Ten times a year we need a cover over the drives of a laboratory gantry. It keeps dust and hands out from above, and must lift off for service.

It closes round two upright end plates, whose outer faces are 1422 mm apart. Their outline, from the lower front corner: front edge upright to 73 mm, then a 30° slope back to a level top at 168.5 mm, and a rear edge at 485 mm. The bend between front and slope has a 42.5 mm radius.

Each end plate offers five M4 threads, 11 mm in from its outer face: one in front, 32 mm up; two on top, 187.5 and 432.5 mm back; two behind, 32 and 130 mm up. They may stray by 0.5 mm. They sit in tabs whose faces stand 0.5 mm proud of the outline: 486 mm over the front and rear tabs, and 169 mm up to the top ones.

Machinery inside reaches 166 mm above the lower edge. Operators will rest a 2.3 kg tray on top.

One sheet can form front, slope, top and back, since every bend runs the full length. I use 2 mm 5052 aluminium, which bends well: laser-cut, rolled at the nose, folded at crest and back, then powder-coated white.

The cover keeps 0.5 mm off the end plates' outline, which lays it flush on their tabs. That makes it 490 mm deep and 171 mm high outside, with a nose radius of 45 mm. Inside, the top lies at 169 mm, 3 mm above the machinery. Underneath and at the ends it is open.

Front and back have no play over the tabs: 486 mm inside on 486 mm, less the paint. Whoever fits the cover or lifts it off must draw the back's lower edge out by a millimetre or two, or it scrapes. The 2 mm sheet gives that much by hand, and the screws draw it home again.

The tray's weight lies on a level top 323 mm deep, between two folds that stiffen it along its length.

Ten holes of 5.5 mm take the M4 screws. They leave 0.75 mm every way, more than the threads stray. Ten screws are all that hold it, and nothing else is fixed to it.

The model, in CadQuery:

```python
"""Hood cover. x runs from its middle, z up from its lower edge, and y back from its outer front face, 2.5 mm ahead of the end plates' front edge."""

from math import radians, tan
import cadquery as cq

SIDES = (-1, 1)
HOOD_L = 1422
HOOD_D = 490
HOOD_H = 171
HOOD_T, HOOD_R, HOOD_NOSE_R, HOOD_SLOPE, HOOD_CREST = 2, 2, 45, 30, 167
HOOD_NOSE = HOOD_H - HOOD_CREST * tan(radians(HOOD_SLOPE))
HOOD_SCREW_IN = 11
HOOD_HOLE = 5.5
HOOD_FRONT_SCREWS, HOOD_TOP_SCREWS, HOOD_REAR_SCREWS = (32,), (190, 435), (32, 130)


def hood_body(half_length, inset, below=0):
    """The hood's side view, so far inside its outer face, drawn out to both sides."""
    slope = radians(HOOD_SLOPE)
    nose, crest = HOOD_NOSE - inset * tan(radians(45 - HOOD_SLOPE / 2)), HOOD_CREST + inset * tan(slope / 2)
    corners = [(inset, -below), (HOOD_D - inset, -below), (HOOD_D - inset, HOOD_H - inset), (crest, HOOD_H - inset), (inset, nose)]
    body = cq.Workplane("YZ").polyline(corners).close().extrude(half_length, both=True)
    for (y, z), r in zip(corners[2:], (HOOD_R + HOOD_T, HOOD_R + HOOD_T, HOOD_NOSE_R)):
        body = body.edges(cq.selectors.NearestToPointSelector((0, y, z))).fillet(r - inset)
    return body


screw_x = HOOD_L / 2 - HOOD_SCREW_IN
cover = hood_body(HOOD_L / 2, 0).cut(hood_body(HOOD_L, HOOD_T, 1))
cover = (
    cover.copyWorkplane(cq.Workplane("XZ"))
    .pushPoints([(s * screw_x, v) for s in SIDES for v in HOOD_FRONT_SCREWS])
    .hole(HOOD_HOLE, 2 * HOOD_T)
    .copyWorkplane(cq.Workplane("XY", origin=(0, 0, HOOD_H)))
    .pushPoints([(s * screw_x, u) for s in SIDES for u in HOOD_TOP_SCREWS])
    .hole(HOOD_HOLE, 2 * HOOD_T)
    .copyWorkplane(cq.Workplane("ZX", origin=(0, HOOD_D, 0)))
    .pushPoints([(v, s * screw_x) for s in SIDES for v in HOOD_REAR_SCREWS])
    .hole(HOOD_HOLE, 2 * HOOD_T)
)

result = cover
```
